Background: a toy pickup gets its cab as a separate piece, with dark windows behind the openings. A toy safety test presses on the roof.

Requirements, with x forward from the car's centre and z up from the cab's foot:

- It stands on a flat plinth from x −41 to 35, 66 mm wide, with 9 mm corners.
- Two 2.3 × 8 mm tapping screws come up through 1.5 mm of plinth at x −24 and 1, on the centre line. Stiff props stand under the plinth at these two points.
- The roof carries 110 N at x −11.
- At most 35 mm high.
- Openings for windscreen, rear window and two windows a side. A single glazing piece goes in from below before the cab is screwed down.
- It matches a yellow ABS body.
- 100,000 a year.

The roof load should go where the plinth is propped, so two posts run from the roof straight down to the screw points. The load at x −11 falls almost midway between them: 55 N each on 13.8 mm² of post, or 4 MPa. A web 1 mm thick joins the posts under the roof and carries the span between them.

Each post has a 1.9 mm pilot, so the same two posts also take the screws, and none show outside.

The shell is ABS, like the body, so colour and gloss match. Its roof is 1.4 mm thick, and its walls, 1.25 to 1.35 mm, lean inward from a 74 × 64 mm foot to the roof, 25 mm up, which suits both the look of a truck and the draw of the mould.

All windows are open at the foot. The mould's core can then form them without side cores, and the plinth closes them below. Four low rails on the roof are decoration.

The model, in FreeCAD:

```python
"""Cab."""

import math
import FreeCAD as App
import Part
from FreeCAD import Vector

WALL = 1.4
RIB_DRAFT = 0.6
PIN_DRAFT = 0.55
PILOT = 1.9
BOSS_D = 5
CAB_FOOT, CAB_ROOF, CAB_SILL, CAB_HEIGHT, CAB_EDGE = (-40, 34, 32, 8), (-31, 9, 25.5, 7), 1.2, 25, 4.5
SIDE_WINDOWS = [[(25, -1), (4, 19, 2), (-9, 19, 2), (-10, -1)], [(-14, -1), (-15, 19, 2), (-24, 19, 2), (-32, -1)]]
SCREEN = [(26, -1), (20.5, 19.5, 2)]
CAB_SCREWS, CAB_WEB_T, CAB_WEB_Z = [(-24, 0), (1, 0)], 1, 11  # over the two props under the plinth


def outline(points, z=0):
    """A polygon; a third number rounds its corner."""
    corners = [Vector(p[0], p[1], z) for p in points]
    pieces = []  # start, end and arc of each corner
    for i, point in enumerate(points):
        corner = corners[i]
        if len(point) < 3:
            pieces.append((corner, corner, None))
            continue
        radius = point[2]
        back = (corners[i - 1] - corner).normalize()
        ahead = (corners[(i + 1) % len(corners)] - corner).normalize()
        half = back.getAngle(ahead) / 2
        start = corner + back * (radius / math.tan(half))
        end = corner + ahead * (radius / math.tan(half))
        middle = corner + (back + ahead).normalize() * (radius / math.sin(half) - radius)
        pieces.append((start, end, Part.Arc(start, middle, end).toShape()))
    edges = []
    for i, (start, end, arc) in enumerate(pieces):
        if arc:
            edges.append(arc)
        edges.append(Part.LineSegment(end, pieces[(i + 1) % len(pieces)][0]).toShape())
    return Part.Wire(edges)


def slot(x, y, z, length, radius):
    """A slot along x, with its straight length between the round ends."""
    x0, x1 = x - length / 2, x + length / 2
    a, b = Vector(x0, y - radius, z), Vector(x1, y - radius, z)
    c, d = Vector(x1, y + radius, z), Vector(x0, y + radius, z)
    return Part.Wire([
        Part.LineSegment(a, b).toShape(),
        Part.Arc(b, Vector(x1 + radius, y, z), c).toShape(),
        Part.LineSegment(c, d).toShape(),
        Part.Arc(d, Vector(x0 - radius, y, z), a).toShape(),
    ])


def pilot(points, d, mouth, floor):
    """Cored holes in which tapping screws cut their thread."""
    depth = floor - mouth
    tip = d / 2 - depth * math.tan(math.radians(PIN_DRAFT))
    return [Part.makeCone(d / 2, tip, depth, Vector(x, y, mouth)) for x, y in points]


def across(profile, y0, y1):
    """Extrudes a side view (x, z) from y0 to y1, on both sides of the car."""
    solids = []
    for start in (y0, -y1):
        face = Part.Face(profile)
        face.Placement = App.Placement(Vector(0, start, 0), App.Rotation(Vector(1, 0, 0), 90))
        solids.append(face.extrude(Vector(0, y1 - y0, 0)))
    return solids


def along(profile, x0, x1):
    """Extrudes a front view (y, z) from x0 to x1."""
    face = Part.Face(profile)
    face.Placement = App.Placement(Vector(x0, 0, 0), App.Rotation(Vector(1, 1, 1), 120))
    return face.extrude(Vector(x1 - x0, 0, 0))


def pad_plan(size, t=0, z=0):
    x0, x1, half, radius = size
    x0, x1, half, radius = x0 + t, x1 - t, half - t, radius - t
    return outline([(x0, -half, radius), (x1, -half, radius), (x1, half, radius), (x0, half, radius)], z)


def cab_form(t=0):
    lean = 1.3 * t  # the screen slopes, so its wall is measured wider
    sections = []
    for size, z in ((CAB_FOOT, 0), (CAB_FOOT, CAB_SILL), (CAB_ROOF, CAB_HEIGHT)):
        sections.append(pad_plan((size[0], size[1] + t - lean, *size[2:]), t, z))
    form = Part.makeLoft(sections, True, True)
    if t:
        form = form.cut(Part.makeBox(120, 120, t, Vector(-60, -60, CAB_HEIGHT - t)))
    top = [e for e in form.Edges if e.CenterOfMass.z > CAB_HEIGHT - t - 0.01]
    return form.makeFillet(CAB_EDGE - t, top)


def cab_windows():
    windows = []
    for corners in SIDE_WINDOWS:
        windows += across(outline(corners), 15, 40)
    screen = [*SCREEN, *[(-p[0], *p[1:]) for p in reversed(SCREEN)]]
    windows.append(along(outline(screen), 9, 39))
    windows.append(along(outline([[0.85 * v for v in p] for p in screen]), -44, -30))
    return windows


def cab_bosses():
    root = CAB_HEIGHT - 1
    tip_radius = (BOSS_D - 0.4) / 2
    root_radius = tip_radius + root * math.tan(math.radians(RIB_DRAFT))
    return [Part.makeCone(tip_radius, root_radius, root, Vector(x, y, 0)) for x, y in CAB_SCREWS]


def cab_web(t):
    root = CAB_HEIGHT - 1
    tip_half = t / 2
    root_half = tip_half + (root - CAB_WEB_Z) * math.tan(math.radians(RIB_DRAFT))
    section = outline([(-tip_half, CAB_WEB_Z), (tip_half, CAB_WEB_Z), (root_half, root), (-root_half, root)])
    return along(section, CAB_SCREWS[0][0], CAB_SCREWS[1][0])


def cab_rails():
    x = (CAB_ROOF[0] + CAB_ROOF[1]) / 2
    height, radius = 0.9, 2.2 / 2
    top_radius = radius - height * math.tan(math.radians(10))
    rails = []
    for y in (-15, -5, 5, 15):
        foot = slot(x, y, CAB_HEIGHT, 26 - 2.2, radius)
        top = slot(x, y, CAB_HEIGHT + height, 26 - 2.2, top_radius)
        rails.append(Part.makeLoft([foot, top], True, True))
    return rails


cab = cab_form()
cab = cab.cut(cab_form(WALL))
cab = cab.cut(cab_windows())
cab = cab.multiFuse(cab_bosses())
cab = cab.fuse(cab_web(CAB_WEB_T))  # carries the roof between its posts
cab = cab.cut(pilot(CAB_SCREWS, PILOT, 0, 18))
cab = cab.multiFuse(cab_rails())

result = cab.removeSplitter()
Part.show(result)
```
